When a motor controller's isolator is opened under load, at 400 V and 7.8 A, an arc burns at each of its six contact gaps and is driven sideways, and two plates beside each gap must draw it in, divide it and cool it while its gas escapes behind them. Each plate slides endwise into a moulded groove 10.7 mm deep, which is 1.32 mm wide at its mouth, measures 5.71 x 1.13 mm at its bottom and is then shut by a flat lid. Only its innermost 2 mm surround the plate; the rest is a slot 1 mm deep in a rib along the plate's outer edge, open toward the contacts. The two grooves of a pair are 2.2 mm apart, and their middle lies 6.75 mm outward from the contact tips' axis. The air may carry dew, and 10,000 controllers a year with twelve plates each need 120,000.

Steel is magnetic, so the arc's own field pulls it toward the plate; brass or aluminium would not do that. The plates are blanked from 1 mm strip in one stroke, tumbled, and nickel-plated against rust.

Each is 5.5 mm wide and 10.4 mm long. That leaves 0.3 mm under the lid and about 0.07 mm on each face at the groove's narrow bottom, so the plate drops in by hand but cannot tilt far. Between the two plates of a pair, 2.2 - 1 = 1.2 mm stays open.

A V-shaped notch with a mouth of 6 mm is cut into both long edges. The one facing the contacts leads the arc toward the plate's middle, and the one behind lets its gas pass. The rib's slot hides up to 1 mm of that one's depth, so about 0.6 mm stays open. A waist of some 2.3 mm remains between them.

Because both edges and both ends are alike, the plate cannot be put in the wrong way round, which matters with twelve to place by hand in every controller.

The part in build123d (millimetres):

```python
"""Arc splitter."""

import math
from build123d import *

SPLITTER = (5.5, 10.4, 1)
SPLITTER_NOTCH = (1.7, 6)
QUADRANTS = [(1, 1), (-1, 1), (-1, -1), (1, -1)]


def corners(pitch, middle=(0, 0)):
    """The four places of a rectangular pattern."""
    return [(middle[0] + sx * pitch[0] / 2, middle[1] + sy * pitch[1] / 2) for sx, sy in QUADRANTS]


def rounded(points, grow=0.0):
    """A face through corners (x, y, radius), listed anticlockwise, and grown all round."""
    bends = []
    for before, (x, y, radius), after in zip(points[-1:] + points[:-1], points, points[1:] + points[:1]):
        come, go = Vector(x - before[0], y - before[1]).normalized(), Vector(after[0] - x, after[1] - y).normalized()
        corner = Vector(x, y) + Vector(come.Y + go.Y, -come.X - go.X) * (grow / (1 + come.dot(go)))
        turn = math.atan2(come.cross(go).Z, come.dot(go))
        radius = radius and radius + (grow if turn > 0 else -grow)
        reach, inset = radius * math.tan(abs(turn) / 2), radius / math.cos(turn / 2) - radius
        bends.append((corner - come * reach, corner + (go - come).normalized() * inset, corner + go * reach))
    edges = []
    for bend, following in zip(bends, bends[1:] + bends[:1]):
        if bend[0] != bend[2]:
            edges.append(Edge.make_three_point_arc(*bend))
        edges.append(Edge.make_line(bend[2], following[0]))
    return Face(Wire(edges))


def mirrored(half):
    """The right half of an outline, from below upward, and its mirror image."""
    return half + [(-x, y, r) for x, y, r in reversed(half) if x]


def splitter_outline():
    (x, y), (depth, mouth) = corners(SPLITTER)[0], SPLITTER_NOTCH
    return mirrored([(x, -y, 0.5), (x, -mouth / 2, 0.5), (x - depth, 0, 0.8), (x, mouth / 2, 0.5), (x, y, 0.5)])


with BuildPart() as splitter:
    extrude(rounded(splitter_outline()), SPLITTER[2] / 2, both=True)

result = splitter.part
```
